A lengthwise rail ties the two welded sides of an open shelving unit together and supports the shelf lying on it. The sides present flat crossbar faces, 30 mm high and 735 mm apart, and the rail's top is level with theirs. Each rail end is closed by a welded steel plate 2 mm thick. Behind the plate, two square nuts, 10 mm wide and 5 mm thick, project into the rail one above the other at 15 mm centres. The shelf puts 95 N on the rail, spread along it, and a sideways push on the unit bends each end with 10.5 N m. The maker needs 9,000 a year for use indoors.

The stacked nuts need a space 10 mm wide and 25 mm high, so the rail is a rectangular tube standing on edge: 30 × 15 mm with a 1.2 mm wall, 12.6 × 27.6 mm inside. Laid flat, it couldn't take both nuts.

On edge it is also stiff. Under 95 N it sags 5 × 95 × 735³/(384 × 210,000 × 11,000) = 0.2 mm, and the 10.5 N m at its ends causes only about 14 MPa.

The length is 735 mm less two 2 mm plates, so 731 mm. The rail is a plain sawn piece of E235 steel, with no holes. The cuts must be square and the lengths equal, since the rails set the distance between the two sides. Powder coating follows once the plates are welded on.

The model, in CadQuery:

```python
"""Rail."""

import cadquery as cq

SPAN = 750
DEEP_TUBE = (15, 30, 1.5)
RAIL_TUBE = (15, 30, 1.2)
TUBE_ROUND = 2
PLATE_T = 2
RAIL_L = SPAN - DEEP_TUBE[0] - 2 * PLATE_T
tube = RAIL_TUBE
length = RAIL_L

width, height, wall = tube
bore = (
    cq.Workplane("XY")
    .box(length, width - 2 * wall, height - 2 * wall)
    .edges("|X")
    .fillet(TUBE_ROUND - wall)
)
bar = (
    cq.Workplane("XY")
    .box(length, width, height)
    .edges("|X")
    .fillet(TUBE_ROUND)
    .cut(bore)
)

result = bar
```
